This carrier holds the parts inside a plug-in surge cartridge. Positions are (forward, up) in mm from the middle of the rail's face.

- Cover: inside 15.6 x 40.9 at 10 forward, 14.8 x 40.1 at 53.2 (its stop). Snap windows 7.5 x 3.5 at 17.5 forward, above and below.
- Bay floor at 13 forward, at 10 within ±12.9 up; coding slot 4.5 x 3.5 at 8 up.
- Base skirts, in the L1 bay only: two, 1.4 thick and 12 tall, 6.85 left of centre at ±17 up, reaching 15.5 forward. One carrier serves L1 to L3.
- Left: varistor with electrodes, 6.3 thick. The inner electrode has 2 mm holes at (33.2, 9.1) and (45.2, 9.1), and a 7.2 mm joint boss at (44, -2.5).
- Plug blades 7 x 0.8 at ±17.5 up; the upper turns down at 21 forward.
- Right: a lever with a 2.7 bore swings up 28° about (20, -2.5). A spring, 2.6 right of centre, pulls it with 7 N towards (29, 17.6).
- A bare live braid passes above the neutral lower blade.
- Removal: 60 N. V-0; 150,000 a year.

The varistor and the moving lever need separate rooms in a narrow cover. A 1.2 mm web in the middle gives each about 7 mm, enough for the 6.3 mm varistor stack. A 1.3 mm rim stiffens the web. Both rooms open sideways, so two mould halves form them. PA6-GF30 V0 gives the stiffness and the flame rating.

On the left, two 1.8 mm pegs pass through the electrode and are hot-staked. A 7.6 mm window lets the joint boss through. On the right stand a 2.4 mm pivot, two stops for the lever and a 2.3 mm spring post. The spring pulls 2 mm from the web, so the post sees 7 x 2 / 1.19 = 12 MPa, low enough for a lasting load.

The upper blade's bend lies in a 0.9 mm slot, which takes the plugging force. A wall 6.6 mm high separates the braid from the lower blade. Two barbs, 7 mm wide, hold the cover with 30 N each, and a 4 x 3 mm key enters the coding slot.

The part in CadQuery (millimetres):

```python
"""Phase carrier."""

from math import cos, radians, sin, tan
import cadquery as cq

DRAFT = 0.55
PLAY = 0.15
SLACK = 0.25
SLOPE = tan(radians(DRAFT))
PITCH = 17.8
BAY_FLOOR, PLINTH, WING = -13, -10, 29
BAY = [(BAY_FLOOR, 13.8), (PLINTH, 12.9)]
SKIRT_X = 6.85
SKIRT_Z = 17
SKIRT_L = 12
SKIRT_H = 5.5
BLADE_Z = 17.5
BLADE_W = 7
BLADE_TIP = -5
COPPER_T = 0.8
COPPER_R = 1
BLADE_SHIFT = 0.6  # side room for the scatter of the varistor's thickness
KNEE_Y = -21
LUG_H = 4.2
KEY_W = 4
KEY_H = 3
KEY_L = 7.5
PHASE_KEY_Z = 8
COVER_W = PITCH - 0.2
COVER_T = 1
NOSE_CROWN = -59.3
BORE_X, BORE_Z = COVER_W / 2 - COVER_T, 20.45
CARRIER_FRONT, RIM, WEB, BARB_Y, BARB_W, BARB_L, BARB_H = -53.2, 1.3, 1.2, -16, 7, 3, 0.5
MOV = 25
MOV_Y = -39.2
MOV_Z = -5.9
MOV_PEGS = [(MOV_Y + s * 6, MOV_Z + 15) for s in (1, -1)]
LEAD_Y = -22
LEAD_W = 6
PIVOT_Y = -20
PIVOT_Z = -2.5
PIVOT_D = 2.4
TRIP = 28
PAD_R, PAD_D, PAD_H = 24, 5, 1.1
PAD_AT = (PIVOT_Y - PAD_R, PIVOT_Z)
PEG_D = 1.8
STAKE_D = 3
STAKE_H = 0.8
SHUTTER_TOP = -PAD_D / 2 - 0.4
SHUTTER_LOW = -15.7
EYE_D = 8
EAR_Y = -9
EAR_Z = 1.5
HOOK_HOLE = 1.2
POST_D, POST_L, STOP_R, STOP_L = 2.3, 6.6, 31, 5
TRIP_SPRING_L = 18  # inside its hooks: from the top of the ear's hole to the far side of the post
TRIP_SPRING_AT = (PIVOT_Y + EAR_Y, PIVOT_Z + EAR_Z + HOOK_HOLE / 2)
SLANT_Z, SLANT, SLANT_L = 13, 30, LUG_H + 1
BARRIER_Y, BARRIER_Z = -29, -15


def side(x):
    """Workplane (y, z); it extrudes to the right."""
    return cq.Workplane("YZ", origin=(x, 0, 0))


def front(y):
    """Workplane (x, z); it extrudes to the front."""
    return cq.Workplane("XZ", origin=(0, y, 0))


def blocks(plane, places, w, h, amount, taper=DRAFT):
    """Drafted rectangular ribs or pockets."""
    return plane.pushPoints(places).rect(w, h).extrude(amount, taper=taper)


def pins(plane, places, d, amount):
    """Round pins or holes."""
    return plane.pushPoints(places).circle(d / 2).extrude(amount)


def staked_pegs(x, places, way):
    """Pegs through a copper piece, with their hot-staked heads."""
    pegs = pins(side(x), places, PEG_D, way * COPPER_T)
    return pegs.union(pins(side(x + way * COPPER_T), places, STAKE_D, way * STAKE_H))


def skirt_rooms():
    """Notches in a cartridge's rear corners: they take the base's skirts and vent it to the rear"""
    places = [(a * SKIRT_X, b * SKIRT_Z) for a in (1, -1) for b in (1, -1)]
    return blocks(front(PLINTH), places, 2 * (BORE_X - SKIRT_X), SKIRT_L + 1, SKIRT_H + 0.3)


def trapezoid(x, start, end, amount, inset):
    """A drafted prism, symmetric in z, between two (y, half height) stations."""
    (y0, z0), (y1, z1) = start, end
    sketch = side(x).polyline([(y0, -z0), (y1, -z1), (y1, z1), (y0, z0)]).close()
    if inset:
        sketch = sketch.offset2D(-inset, "intersection")
    return sketch.extrude(amount, taper=DRAFT)


def carrier_outline(x, amount, inset=0):
    """The carrier's outline as a drafted prism: the body and the tongue at its rear."""
    rear = BORE_Z - 0.1 - (PLINTH - BAY_FLOOR) * SLOPE
    body = trapezoid(
        x,
        (CARRIER_FRONT, rear - (BAY_FLOOR - CARRIER_FRONT) * SLOPE),
        (BAY_FLOOR, rear),
        amount,
        inset,
    )
    # the tongue's flanks run on into the body
    (y0, z0), (y1, z1) = BAY
    overlap = 12
    root = (y0 - overlap, z0 - PLAY + overlap * (z0 - z1) / (y1 - y0))
    return body.union(trapezoid(x, root, (y1, z1 - PLAY), amount, inset))


def blade_slot(z, way, room=0.1):
    """A blade's slot in the carrier's rear wall, open to the side way."""
    return blocks(side(way * BORE_X), [(BAY_FLOOR - 0.7, z)], 2.4, COPPER_T + 0.4, -way * (BORE_X + BLADE_W / 2 + room))


def carrier_frame(web_x, key_z):
    """A web with a rim all round, two barbs for the cover and the coding key."""
    frame = carrier_outline(0, BORE_X).union(carrier_outline(0, -BORE_X))
    for s in (1, -1):
        frame = frame.cut(carrier_outline(s * BORE_X, web_x + s * (WEB / 2 - BORE_X), RIM))
    frame = frame.intersect(blocks(front(PLINTH), [(0, 0)], 2 * BORE_X - 0.2, 2 * WING, PLINTH - NOSE_CROWN))
    barb = (
        side(-BARB_W / 2)
        .polyline([
            (BARB_Y, BORE_Z - 0.5),
            (BARB_Y, BORE_Z + BARB_H),
            (BARB_Y - 0.7, BORE_Z + BARB_H),
            (BARB_Y - BARB_L, BORE_Z - 0.5),
        ])
        .close()
        .extrude(BARB_W)
    )
    key = blocks(side(-KEY_W / 2), [(PLINTH + KEY_L / 2 - 0.25, key_z)], KEY_L + 0.5, KEY_H, KEY_W, taper=0)
    return frame.union(barb).union(barb.mirror("XY")).union(key)


def knee_slot(t, r):
    """Room in the web for a strip of thickness t along the upper blade and its knee, with inside radius r."""
    half = t / 2
    lean = radians(SLANT - 90)
    end_y = KNEE_Y + (SLANT_L + SLACK) * cos(lean)
    end_z = SLANT_Z + (SLANT_L + SLACK) * sin(lean)
    miter = half * tan(radians(SLANT / 2))
    inner, outer = [
        [
            (BLADE_TIP, BLADE_Z - h),
            (KNEE_Y + h, BLADE_Z - h),
            (KNEE_Y + h, SLANT_Z + m),
            (end_y - h * sin(lean), end_z + h * cos(lean)),
        ]
        for h, m in ((half, miter), (-half, -miter))
    ]
    slot = side(-WEB / 2).polyline(inner + outer[::-1]).close().extrude(WEB)
    for corners, radius in ((inner[1:3], r), (outer[1:3], r + t)):
        for y, z in corners:
            slot = slot.edges(cq.selectors.NearestToPointSelector((0, y, z))).fillet(radius)
    return slot


p = carrier_frame(0, PHASE_KEY_Z)

# left: the varistor's pegs and rib, the lower blade's slot, the window for the joint pad
reach = MOV / 2 + 1.1
lead = LEAD_Y - LEAD_W / 2 - 0.1
p = (
    p.union(staked_pegs(-WEB / 2, MOV_PEGS, -1))
    .union(blocks(side(-WEB / 2), [(MOV_Y + reach, MOV_Z + 0.4)], 1.2, 2 * reach + 1, -5))
    .cut(blade_slot(-BLADE_Z, -1, BLADE_SHIFT))
    .cut(blocks(side(-WEB / 2), [((lead + BAY_FLOOR) / 2, -BLADE_Z)], BAY_FLOOR - lead, COPPER_T + 0.4, WEB, taper=0))
    .cut(pins(side(-WEB / 2), [PAD_AT], PAD_D + 2 * PAD_H + 0.4, WEB))
)

# right: the lever's way through the rim, a close slot along the upper blade and its knee, the pivot, the spring's post, the stops
post = (TRIP_SPRING_AT[0], TRIP_SPRING_AT[1] + TRIP_SPRING_L - POST_D / 2)
trip_stop = (
    cq.Workplane("YZ", origin=(WEB / 2, PIVOT_Y, PIVOT_Z))
    .transformed(rotate=(0, 0, -TRIP))
    .center(-STOP_R, SHUTTER_TOP + RIM / 2)
    .rect(STOP_L, RIM)
    .extrude(2.9)
)
p = (
    p.cut(blocks(side(BORE_X), [(CARRIER_FRONT, -1.7)], 2 * RIM + 1, 30, WEB / 2 - BORE_X))
    .cut(blade_slot(BLADE_Z, 1))
    .cut(knee_slot(COPPER_T + 0.1, COPPER_R - 0.05))
    .union(pins(side(WEB / 2), [(PIVOT_Y, PIVOT_Z)], PIVOT_D, POST_L))
    .union(pins(side(WEB / 2), [(PIVOT_Y, PIVOT_Z)], EYE_D, PLAY))
    .union(pins(side(WEB / 2), [post], POST_D, POST_L))
    .union(trip_stop)
    .union(blocks(side(WEB / 2), [(PAD_AT[0], PIVOT_Z + SHUTTER_LOW - RIM / 2)], STOP_L, RIM, 2.9, taper=0))
)

# a barrier keeps the bare braid from the lower blade, which is on neutral
rear = BAY_FLOOR - RIM / 2
p = p.union(blocks(side(WEB / 2), [((BARRIER_Y + rear) / 2, BARRIER_Z)], rear - BARRIER_Y, WEB, POST_L))
p = p.cut(skirt_rooms())

result = p
```
